The last housing of a robot's wrist tilts ±125° about A5 between two fork faces, at −114 and +84 mm, and carries the reducers of A5 and A6, each with a 172 mm body, a 208 mm flange and twelve M8 on 191 mm. From the point where the axes cross, the A5 reducer's flange bears at −72 mm along A5 and the A6 reducer's at 166 mm along A6; a trunnion enters a 66 mm bore at +80 mm on A5, with six M6 on 79 mm, and a gear sleeve a 66 mm bore at 100 mm on A6, with M6 at ±18 mm along A5 and ±38 mm across. Bevel gears, 64 mm across, mesh at the crossing in oil, both axes peak at 2,500 N m, and 1,000 housings are needed a year. To zero A6, a gauge with an M12 x 1.5 thread in the housing points its pin at a notch on the tool flange's back, 208 mm along A6 and 97 mm from it; to zero A5, a gauge in the fork points at a notched stud with a 5 mm shank in the housing's rim, 111 mm from A5 on the side away from the flange.

Two drums at right angles with an oil room between them call for a cored casting. I choose A356 in sand, since this body hangs at the end of the arm, and mill its main seats from three sides. Four of the oil ports and the gauge's seat lie at five other angles, so the work needs a five-axis machine.

The A5 drum is 232 mm across and the A6 barrel 222 mm; both have 212 mm recesses round the 208 mm flanges. A faceted web blends the two. The drum's rim ends at −109 mm, 5 mm short of the fork's face, and the trunnion's face at 80 mm leaves 4 mm on the other side.

The 64 mm gears go in through the 66 mm bores with their sleeves, so the housing needs no split. Twelve M8 at 20 kN pass 12 × 20 kN × 0.15 × 0.0955 m = 3,400 N m on each reducer, above the 2,500 N m peak. Five plugged ports serve the oil rooms, a threaded seat takes the gauge that zeroes A6, and a reamed 5 mm hole in the drum's rim takes the stud that zeroes A5.

CAD program (CadQuery, mm):

```python
"""Tilting housing."""

import math
import cadquery as cq


class Screws:
    def __init__(self, m, length, count, pcd):
        self.m = m
        self.length = length
        self.count = count
        self.pcd = pcd


class Cut:
    def __init__(self, kind, note, places, size, depth, inner=0, pitch=0):
        self.kind = kind
        self.note = note
        self.places = places
        self.size = size
        self.depth = depth
        self.inner = inner
        self.pitch = pitch


STOCK = 3  # on the machined faces of castings
LEAD_IN = 0.5
PITCH = {6: 1, 8: 1.25}


class PORT:  # oil plugs and zeroing cartridges
    m = 12
    pitch = 1.5
    pad = 28
    depth = 12


class GAUGE:  # notched stud on one body, cartridge with its pin on the next; here only the cartridge has a spot face
    rise = 4
    shank = 5
    sunk = 8
    gap = 2
    way = 6
    short = 32
    seat = 24


class SIZE_125:
    body = 172
    spigot = 22
    thick = 18
    face = 42
    case = Screws(8, 35, 12, 191)


POCKET_GAP = 2
A5_FACE = -72
A6_FACE = 166


class FORK:  # the fork round this housing; deck is also where the gear sleeve's flange bears along A6
    half = 92
    deck = 100


class TILT:
    drum = 232
    rim = -109
    shoulder = 18
    waist = 176
    top = 80
    barrel = 222
    nose = 205
    recess = 212


TILT_CONE = [(79, 96), (103, 138), (TILT.barrel / 2, 158), (TILT.barrel / 2, TILT.nose + STOCK)]
TILT_FACETS = [(55, 78), (103, 35), (94, -18), (56, -66)]  # half of the faceted web that blends drum and barrel


class MITRE:
    back = 47


class SLEEVE:
    d = 66
    flange = 98
    screws = [(x, y) for x in (-18, 18) for y in (-38, 38)]


TRUNNION_SCREWS = Screws(6, 35, 6, 79)


def frame(origin, z, x=(0, 1, 0)):
    return cq.Location(cq.Plane(origin, x, z))


def up(z, x=0, y=0):
    return cq.Location((x, y, z))


def down(z, x=0, y=0):
    return cq.Location((x, y, z), (1, 0, 0), 180)


def spin(angle):
    return cq.Location((0, 0, 0), (0, 0, 1), angle)


def polar(radius, angle):
    return radius * math.cos(math.radians(angle)), radius * math.sin(math.radians(angle))


def ring(at, screws):
    """Places on a pitch circle, set evenly to both sides of x."""
    return [at * up(0, *polar(screws.pcd / 2, (k + 0.5) * 360 / screws.count)) for k in range(screws.count)]


def spots(at, points):
    return [at * up(0, *point) for point in points]


X = (1, 0, 0)
Z = (0, 0, 1)
HERE = up(0)
UPRIGHT = cq.Location(cq.Plane.named("XZ"))
AHEAD = frame((0, 0, 0), X, Z)  # z along A6, x along A5
A5_SEAT = down(A5_FACE)
A6_SEAT = AHEAD * up(A6_FACE)


def disc(d, z0, z1, at=HERE):
    """A round boss or hole from z0 to z1."""
    return cq.Workplane(cq.Plane(at * up(z0))).circle(d / 2).extrude(z1 - z0)


def spun(points, at=HERE, radius=0):
    """Revolves a section of (radius, z) points, with its corners off the axis rounded."""
    section = cq.Sketch().polygon([*points, points[0]])
    if radius:
        section = section.vertices("not <X").fillet(radius)
    return cq.Workplane(cq.Plane(at * UPRIGHT)).placeSketch(section).revolve(360, (0, 0, 0), (0, 1, 0))


def oblong(x0, x1, y0, y1):
    return [(x0, y0), (x1, y0), (x1, y1), (x0, y1)]


def faced(note, places, d, inner=0, height=STOCK):
    return Cut("face", note, places, d, height, inner)


def bored(note, places, d, depth, inner=0):
    """A seat whose floor is machined down to the diameter inner."""
    return Cut("bore", note, places, d, depth, inner)


def drilled(note, places, d, depth, pointed=False):
    return Cut("drill", note, places, d, depth, 0.3 * d * pointed)


def tapped(note, places, m, depth, pitch=None):
    return Cut("tap", note, places, m, depth, pitch=pitch or PITCH[m])


def ports(note, places, depth=PORT.depth):
    return tapped(note, places, PORT.m, depth, PORT.pitch)


def spot_faced(note, places, d):
    return drilled(note, [place * up(STOCK) for place in places], d, STOCK)


def gauge_seat(notch, reach, lean=0):
    """Where a cartridge sits so that its pin points at that notch."""
    return notch * up(GAUGE.rise) * cq.Location((0, 0, 0), (0, 1, 0), lean) * up(GAUGE.gap + reach)


def gauge_holes(seat, depth):
    return [spot_faced("cartridge's seat", [seat], GAUGE.seat), drilled("gauge pin's way", [seat], GAUGE.way, depth), ports("zeroing cartridge", [seat])]


def pilot_hole(tap):
    return drilled(tap.note, tap.places, round(tap.size - tap.pitch, 1), tap.depth + 2 * tap.pitch, pointed=True)


def is_cored(cut):
    return cut.kind == "bore" and cut.size >= 40


def cored(body, cuts):
    """The large bores as they are cast, with their stock."""
    for cut in filter(is_cored, cuts):
        for place in cut.places:
            body = body.cut(disc(round(cut.size, 1) - 2 * STOCK, (cut.inner < cut.size) * STOCK - cut.depth, STOCK + 1, place))
    return body


def cutter(cut):
    """What one feature takes away."""
    r = cut.size / 2
    if cut.kind == "face":
        return spun(oblong(cut.inner / 2, r, 0, cut.depth + 0.5))
    if cut.kind == "bore":
        return spun([(0, -cut.depth), (r, -cut.depth), (r, -LEAD_IN), (r + LEAD_IN, 0), (r + LEAD_IN, 0.3), (0, 0.3)])
    if cut.kind == "tap":
        return disc(cut.size, -cut.depth, 0.3).union(cutter(pilot_hole(cut)))
    return spun([(0, -cut.depth - cut.inner), (r, -cut.depth), (r, 0.3), (0, 0.3)])


def machined(body, cuts):
    for cut in cuts:
        tool = cutter(cut).val()
        for place in cut.places:
            body = body.cut(tool.moved(place))
    return body


def case_seat(at, size, face):
    """Face, pocket and screw ring for a reducer's case."""
    return [faced("reducer face", [at], face, size.body - 4 * STOCK),
            bored("reducer pocket H7", [at], size.body, size.spigot + POCKET_GAP, size.body),
            tapped("reducer screws", ring(at, size.case), size.case.m, size.case.length - size.thick + 3)]


TILT_NOTCH = down(TILT.rim, -(TILT.drum + TILT.recess) / 4)
TILT_PORTS = [spin(a) * frame((TILT.drum / 2 + 2, 0, z), X) for a, z in ((80, -16), (-90, -48))] + [spin(80) * frame((100, 0, 46), (1, 0, 0.7))]
A6_PORTS = [AHEAD * spin(angle) * frame((102, 0, 130), X) for angle in (135, 180)]
FLANGE_NOTCH = spin(15) * down(0, 97)
A6_GAUGE = gauge_seat(A6_SEAT * up(SIZE_125.face) * FLANGE_NOTCH, GAUGE.short, 50)
TILT_CUTS = [
    faced("drum rim", [down(TILT.rim)], TILT.drum + 2, TILT.recess - 8),
    *case_seat(A5_SEAT, SIZE_125, TILT.recess - 1),
    faced("trunnion face", [up(TILT.top)], 2 * FORK.half + 8, 40),
    bored("trunnion seat H7", [up(TILT.top)], SLEEVE.d, 32, SLEEVE.d),
    tapped("trunnion screws", ring(up(TILT.top), TRUNNION_SCREWS), TRUNNION_SCREWS.m, 15),
    faced("nose rim", [AHEAD * up(TILT.nose)], TILT.barrel + 8, TILT.recess - 8),
    *case_seat(A6_SEAT, SIZE_125, TILT.recess - 1),
    faced("sleeve face", [AHEAD * up(FORK.deck)], SLEEVE.flange + 4, 40),
    bored("gear sleeve H7", [AHEAD * up(FORK.deck)], SLEEVE.d, 58, SLEEVE.d),
    tapped("sleeve screws", spots(AHEAD * up(FORK.deck), SLEEVE.screws), 6, 14),
    drilled("oil ways", TILT_PORTS + A6_PORTS, 8, 38, pointed=True),
    ports("oil plugs", TILT_PORTS + A6_PORTS),
    drilled("gauge notch H7", [TILT_NOTCH], GAUGE.shank, GAUGE.sunk + 1, pointed=True),
    *gauge_holes(A6_GAUGE, GAUGE.short)]


def tilt_casting():
    t, pocket = TILT, A6_FACE - SIZE_125.spigot - POCKET_GAP
    room = (
        spun([(0, -36), (t.drum / 2 - 14, -36), (t.drum / 2 - 14, t.shoulder - 4), (t.waist / 2 - 12, t.top - 28), (0, t.top - 28)], radius=8)
        .cut(cq.Workplane("XY", origin=(FORK.deck - 20, 0, 0)).box(120, 400, 200, centered=(False, True, True)))
        .cut(disc(SLEEVE.d + 24, MITRE.back + 4, 120, AHEAD))
    )
    barrel = spun([(0, 20), (74, 20), *TILT_CONE, (0, t.nose + STOCK)], AHEAD)
    drum = spun([(0, t.rim - STOCK), (t.drum / 2, t.rim - STOCK), (t.drum / 2, t.shoulder), (t.waist / 2 + 4, t.shoulder + 34), (t.waist / 2 - 3, t.top + STOCK), (0, t.top + STOCK)], radius=2.5)
    web = (
        cq.Workplane("YZ")
        .polyline([*TILT_FACETS, *[(-y, z) for y, z in TILT_FACETS[::-1]]])
        .close()
        .extrude(TILT_CONE[2][1] + 2)
        .edges("|X")
        .fillet(5)
    )
    tilt = barrel.union(drum).union(web)
    for place in TILT_PORTS:
        tilt = tilt.union(disc(PORT.pad, -16, 0, place))
    for place in [*A6_PORTS, A6_GAUGE]:
        tilt = tilt.union(disc(PORT.pad - 6, -18, 0, place))
    tilt = tilt.cut(room)
    for seat in (A5_SEAT, A6_SEAT):
        tilt = tilt.cut(disc(t.recess, STOCK, 60, seat))
    tilt = (
        tilt
        .cut(spun([(0, FORK.deck + STOCK), (SLEEVE.flange / 2 + 3, FORK.deck + STOCK), (SIZE_125.body / 2 - 14, pocket - 10), (SIZE_125.body / 2 - 10, pocket + 1), (0, pocket + 1)], AHEAD))
        .cut(disc(60, -60, -30))
        .union(disc(GAUGE.seat - 3, -2, STOCK - 1, A6_GAUGE))  # cast on, to be spot-faced
    )
    return cored(tilt, TILT_CUTS)


result = machined(tilt_casting(), TILT_CUTS)
```
